On the shaft of a tiny brushed motor (0.8 mm, knurled end, 22,000 rpm, 1.1 mN m at stall) sits the first pinion of a servo's gear train. It drives a 47-tooth nylon wheel of module 0.2 and 20° pressure angle at 5.6 mm centres, whose 0.8 mm face begins 0.25 mm above the pinion's lower end and which can give up any profile shift that the pinion takes. Another wheel passes over it 2.55 mm above that end. The air can be damp, the wheel is pushed on from above after the pinion is in place, and 20,000 are needed a year.

Centres of 5.6 mm at module 0.2 make 56 teeth in all, so the pinion has 9. That few would be badly undercut, so the profile is shifted out by 0.45 module, and the tip diameter becomes 2.34 mm.

The tooth force is small, 1.1 mN m / 0.9 mm = 1.2 N, so nylon is strong enough, and it runs quietly at this speed. Injection moulding makes teeth and bore in one shot, where a cut brass pinion would be machined one by one.

The bore is 0.79 mm, a light press, and the shaft's knurl bites into it to carry the torque. About 0.28 mm of wall is left between bore and tooth roots. The pinion is 1.8 mm long although the wheel needs only 0.8 mm: the rest is grip on the shaft, and it still stays 0.75 mm below the wheel above. The upper tooth ends are chamfered by 0.2 mm to lead the wheel on.

The part in CadQuery (millimetres):

```python
"""Motor pinion."""

import math
import cadquery as cq

MESHES = [(0.2, 9, 47), (0.25, 10, 38), (0.3, 8, 32), (0.4, 7, 23)]
TEETH = [(0.45, 1.35, 0.75), (0.4, 1.35, 0.7), (0.35, 1.3, 0.65), (0.4, 1.3, 0.58)]
PRESSURE_ANGLE, BACKLASH = 20, 0.04
TIP_CLEARANCE = [0.35, 0.35, 0.2, 0.2]  # for each mesh, in modules; the nylon wheels need room to swell in damp air
ROOT_BLEND = [(0.15, 0.2), (0.25, 0.2)]  # for pinions and wheels, a point of the root: so far across the gap, and up toward the flank
TOOTH_CHAMFER = 0.2  # leads a wheel onto its pinion
PRESS = 0.01  # on the diameter; the shaft's knurl makes up for the bore's scatter
PINION_H = 1.8
MOTOR_SHAFT_D = 0.8


def polar(radius, degrees):
    return radius * math.cos(math.radians(degrees)), radius * math.sin(math.radians(degrees))


def tooth_outline(stage, wheel):
    """The involute teeth of a mesh's pinion or wheel, with round roots; one tooth points along +X."""
    module, *counts = MESHES[stage]
    shift, *addenda = TEETH[stage]
    teeth, alpha = counts[wheel], math.radians(PRESSURE_ANGLE)
    pitch_r = module * teeth / 2
    base_r = pitch_r * math.cos(alpha)
    tip_r = pitch_r + module * addenda[wheel]
    root_r = tip_r - module * (sum(addenda) + TIP_CLEARANCE[stage])
    # A wheel's flank begins where the pinion's tip leaves it, and a wide blend stiffens the tooth below that
    pinion_roll = module * math.sqrt((counts[0] / 2 + addenda[0]) ** 2 - (counts[0] / 2 * math.cos(alpha)) ** 2)
    foot_r = math.hypot(base_r, module * sum(counts) / 2 * math.sin(alpha) - pinion_roll) if wheel else base_r
    across, up = ROOT_BLEND[wheel]
    root = [(0, 1), (across, up), (0.5, 0), (1 - across, up), (1, 1)]
    thickness = module * (math.pi / 2 + 2 * (-shift if wheel else shift) * math.tan(alpha)) - BACKLASH / 2
    flank = [foot_r + part * (tip_r - foot_r) for part in (0, 0.1, 0.3, 0.6, 1)]

    def half(radius):
        roll = math.acos(base_r / radius)
        return math.degrees(thickness / 2 / pitch_r + math.tan(alpha) - alpha - math.tan(roll) + roll)

    step = 360 / teeth
    gap = step - 2 * half(foot_r)
    outline = cq.Workplane("XY").moveTo(*polar(foot_r, -half(foot_r)))
    for k in range(teeth):
        a = k * step
        outline = (
            outline
            .spline([polar(r, a - half(r)) for r in flank[1:]], includeCurrent=True)
            .lineTo(*polar(tip_r, a + half(tip_r)))
            .spline([polar(r, a + half(r)) for r in flank[-2::-1]], includeCurrent=True)
            .spline(
                [polar(root_r + v * (foot_r - root_r), a + half(foot_r) + u * gap) for u, v in root[1:]],
                includeCurrent=True,
            )
        )
    return outline.close()


def tooth_chamfer(stage, z):
    """The ring that is cut from the tips of a pinion whose end lies at z."""
    module, teeth, _ = MESHES[stage]
    tip_r = module * (teeth / 2 + TEETH[stage][1])
    return (
        cq.Workplane("XZ")
        .polyline([
            (tip_r - TOOTH_CHAMFER, z),
            (tip_r + TOOTH_CHAMFER, z - 2 * TOOTH_CHAMFER),
            (tip_r + TOOTH_CHAMFER, z),
        ])
        .close()
        .revolve(360, (0, 0), (0, 1))
    )


pinion = (
    tooth_outline(0, wheel=False)
    .extrude(PINION_H)
    .cut(tooth_chamfer(0, PINION_H))
    .faces(">Z")
    .workplane(origin=(0, 0, PINION_H))
    .hole(MOTOR_SHAFT_D - PRESS)
)

result = pinion
```
